The shell of a conveyor drum that turns at 14 rpm and carries fourteen ropes.

- Datum: the drum's middle, along its axis.
- Ropes run every 90 mm, from −585 to +585, on rings 30 mm wide. The rings are fitted over the shell and made to suit it; their groove floor is 114 mm in diameter and needs at least 5 mm of ring beneath it.
- End caps with hubs 50 mm long fit inside the shell, clear of the outermost rings, and are made to suit its bore.
- Bearings stand at ±775, and the table's inner faces at ±750.
- Each rope pulls with 2 × 200 N; a board adds up to 1,000 N downward.
- Wet coating may drip on it.
- Two drums a machine, 60 shells a year.

Fourteen ropes pull with 5,600 N, and with the board's weight the resultant is 5,690 N. Each bearing takes 2,845 N, and the ropes' mean distance from the middle is 315 mm, so the bending moment is 2,845 × (775 − 315) = 1.31 million N mm.

A 102 × 6 mm tube has a section modulus of 41,000 mm³ and sees 32 MPa, low for S235 in rotating bending. The 102 mm outside leaves nearly 6 mm of ring under each groove.

I use cold-drawn cylinder tube because it comes with its 90 mm bore honed to H8. The caps can be fitted without boring a long tube, and the only work left is sawing to length and painting.

At 1,320 mm the shell runs 60 mm past the edge of the outermost ring at each end, so the 50 mm hubs sit wholly outside the ropes.

The model, in FreeCAD:

```python
"""Drum tube."""

import FreeCAD as App
import Part
from FreeCAD import Vector

DRUM_TUBE = (102, 6)
DRUM_L = 1320


def sleeve(outside, bore, z0, z1):
    base = Vector(0, 0, z0)
    outer = Part.makeCylinder(outside / 2, z1 - z0, base)
    inner = Part.makeCylinder(bore / 2, z1 - z0, base)
    return outer.cut(inner)


d, wall = DRUM_TUBE
result = sleeve(d, d - 2 * wall, -DRUM_L / 2, DRUM_L / 2)
Part.show(result)
```
